- This arbor carries the pointer of a dial gauge and is the last in its gear train.
- Heights are from the upper face of its lower jewel.
- Lower jewel: 1.00 mm bore, 2.5 mm diameter, 1 mm thick.
- Upper bearing: a bronze bush, bore about 2.50 mm once fitted, from 3.5 to 5.5 mm.
- Two 59-tooth wheels mesh with it, one driving and one taking up backlash. Module 0.3, 25° pressure angle, centres 10.8 mm away, teeth from 0.5 to 1.3 mm.
- It must turn 4.54 times for each turn of the driving wheel.
- Pointer hub: bore tapered 1:20 on diameter, 2.20 mm at height 6.2 mm and 2.10 mm at 8.2 mm. It is pushed on with about 20 N, against the lower jewel.
- In use it turns just over once, under less than 0.1 N mm.
- 10 to 40 °C; 3,000 a year.

The ratio gives 59 / 4.54 = 13 teeth, and 0.3 x (59 + 13) / 2 = 10.8 mm agrees with the centres. Thirteen is above the undercut limit of 11.2 teeth at 25°. The teeth are 2 mm long and overlap the wheels by 0.3 mm below and 0.9 mm above.

The arbor is turned from 420 stainless steel, hobbed, hardened and ground. The neck above the teeth is 3.0 mm, inside their 3.15 mm root, so the hob passes it. Its end is also the upper thrust shoulder, 0.1 mm short of the bush. The journal is 2.47 mm and the lower pivot 0.97 mm.

Pushing on the pointer loads the 1.6 mm lower shoulder: 20 N over 1.2 mm² is about 16 MPa, which is harmless.

The taper starts 0.6 mm below the hub's mouth, at 2.23 mm. A hub bored 0.03 mm too wide therefore slides further down and still grips.

CAD program (CadQuery, mm):

```python
"""Centre pinion."""

from math import acos, cos, degrees, pi, radians, sin, tan
import cadquery as cq

PLAY = 0.03
EDGE = 0.2
LEAD = 0.15
CASE_H = 16.9
BACK_T = 2
RECESS_H = 3.4
MODULE, BACKLASH, PRESSURE_ANGLE = 0.3, 0.02, 25
CENTRE_TEETH = 13
PLATE_T = 1.5
PLATE_GAP = 3.5
PIVOT_D = 1
PIVOT_L = 1.2
THRUST_D = 1.6
END_SHAKE = 0.1
JOURNAL_D = 2.5
CENTRE_W = 2
CENTRE_NECK = 3
POINTER_Z = 20.4
PIPE_L, TAPER, TAPER_D, TAPER_L, TAPER_DRAW = 2.2, 1 / 20, 2.1, 2, 0.6
PLATE_Z = BACK_T + CASE_H - RECESS_H
BRIDGE_Z = PLATE_Z - PLATE_GAP - PLATE_T
ARBOR_Z = BRIDGE_Z + PLATE_T
ARBOR_L = PLATE_GAP - END_SHAKE


def polar(r, angle):
    return r * cos(radians(angle)), r * sin(radians(angle))


def turned(*corners):
    """A body of revolution about z, from the (diameter, z) corners of its section."""
    section = cq.Workplane("XZ").polyline([(d / 2, z) for d, z in corners]).close()
    return section.revolve(360, (0, 0, 0), (0, 1, 0))


def gear(teeth, width, z):
    """An involute gear standing on height z, with a tooth on +x."""
    pitch = MODULE * teeth / 2
    base, root, tip = pitch * cos(radians(PRESSURE_ANGLE)), pitch - 1.25 * MODULE, pitch + MODULE

    def involute(r):
        angle = acos(min(base / r, 1))
        return degrees(tan(angle) - angle)

    step = 360 / teeth
    half = degrees((pi * MODULE / 2 - BACKLASH) / 2 / pitch) + involute(pitch)
    middle = (base + tip) / 2
    foot, waist, land = [half - involute(r) for r in (base, middle, tip)]
    outline = cq.Workplane("XY", origin=(0, 0, z)).moveTo(*polar(root, -foot))
    for at in (k * step for k in range(teeth)):
        outline = (
            outline.lineTo(*polar(base, at - foot))
            .threePointArc(polar(middle, at - waist), polar(tip, at - land))
            .lineTo(*polar(tip, at + land))
            .threePointArc(polar(middle, at + waist), polar(base, at + foot))
            .lineTo(*polar(root, at + foot))
        )
        if at < (teeth - 1.5) * step:
            outline = outline.lineTo(*polar(root, at + step - foot))
    return outline.close().extrude(width)


PIVOT = PIVOT_D - PLAY
JOURNAL = JOURNAL_D - PLAY
MOUTH_Z = POINTER_Z - PIPE_L - ARBOR_Z
TAPER_ROOT = TAPER_D + TAPER * (TAPER_L + TAPER_DRAW)
POINTER_END = [
    (CENTRE_NECK, ARBOR_L),
    (JOURNAL, ARBOR_L),
    (JOURNAL, MOUTH_Z - TAPER_DRAW - EDGE),
    (TAPER_ROOT, MOUTH_Z - TAPER_DRAW),
    (TAPER_D, MOUTH_Z + TAPER_L),
]
foot = 0

end, shoulder = foot - PIVOT_L, foot + EDGE
shaft = turned(
    (0, end),
    (PIVOT - 2 * LEAD, end),
    (PIVOT, end + LEAD),
    (PIVOT, foot),
    (THRUST_D, foot),
    (THRUST_D, shoulder),
    (CENTRE_NECK, shoulder),
    *POINTER_END,
    (0, MOUTH_Z + TAPER_L),
)

result = shaft.union(gear(CENTRE_TEETH, CENTRE_W, shoulder))
```
